Computer and modem of a delivery robot ride between the two walls of its chassis, above the floor. Design what carries them.

- The walls are 258 mm apart inside. M4 screws come through them from outside, two a side, 42 mm either way from the middle and 13 mm above the carrier's underside.
- Computer: 420 g, a 100 x 100 mm board on M3 screws 92 mm apart both ways, centred 45 mm left of the middle. Its underside needs air.
- Modem: 160 g, with two M4 lugs 92 mm apart in the lengthwise direction, centred 55 mm right of the middle.
- Both are fitted and removed from above, when nobody can reach underneath.
- Shocks of 2 g; dry, ventilated space.
- 150 a year.

With no hand underneath, every thread has to be captive. A shallow channel of 2 mm 5052 sheet holds clinch nuts and standoffs well, and takes two plain folds.

The channel is 258 mm wide over its flanges, to meet both walls, and 120 mm long, which leaves 10 mm beyond the computer at each end. The flanges are 21 mm high, so the side nuts at 13 mm clear the bend.

Four 4.2 mm holes take M3 standoffs that lift the computer off the sheet. Two 5.4 mm holes take M4 clinch nuts for the modem.

At 2 g the two units weigh about 11 N. Taken at mid-span on a simply supported strip of 120 x 2 mm, that bends the floor by 0.7 mm, so it needs no ribs.

CAD program (CadQuery, mm):

```python
"""Front tray."""

import cadquery as cq

SHEET, THIN = 3, 2
CHASSIS_Y = 132
TRAY_Z = 216
TRAY_L = 120
TRAY_FLANGE = 21
TRAY_SCREW_X = 42
TRAY_SCREW_Z = 229
COMPUTER_SIZE, COMPUTER_Y = (100, 100), -45
BOARD_EDGE = 4  # from a board's edge to its screws
MODEM_AT, MODEM_PITCH = (0, 55), 92
CLINCH = {4: (5.4, 7.9, 2), 5: (6.4, 8.7, 2), 6: (8.7, 11, 4)}  # shank, body, height
STANDOFF_D = 4.2
SIDES = (-1, 1)
CORNERS = [(i, j) for i in SIDES for j in SIDES]


def board_holes(size):
    return [(i * (size[0] / 2 - BOARD_EDGE), j * (size[1] / 2 - BOARD_EDGE)) for i, j in CORNERS]


FRONT_POSTS = [(u, COMPUTER_Y + v) for u, v in board_holes(COMPUTER_SIZE)]
FRONT_NUTS = [(MODEM_AT[0] + i * MODEM_PITCH / 2, MODEM_AT[1]) for i in SIDES]
posts = FRONT_POSTS
nuts = FRONT_NUTS

t, y = THIN, CHASSIS_Y - SHEET
inside = (
    cq.Workplane("XY", origin=(0, 0, t))
    .box(TRAY_L, 2 * (y - t), TRAY_FLANGE - t, centered=(True, True, False))
    .edges("|X and <Z")
    .fillet(t)
)
tray = (
    cq.Workplane("XY")
    .box(TRAY_L, 2 * y, TRAY_FLANGE, centered=(True, True, False))
    .edges("|X and <Z")
    .fillet(2 * t)
    .cut(inside)
)
tray = tray.cut(cq.Workplane("XY").pushPoints(posts).circle(STANDOFF_D / 2).extrude(t))
tray = tray.cut(cq.Workplane("XY").pushPoints(nuts).circle(CLINCH[4][0] / 2).extrude(t))
tray = tray.cut(
    cq.Workplane("XZ")
    .pushPoints([(i * TRAY_SCREW_X, TRAY_SCREW_Z - TRAY_Z) for i in SIDES])
    .circle(CLINCH[4][0] / 2)
    .extrude(y, both=True)
)

result = tray
```
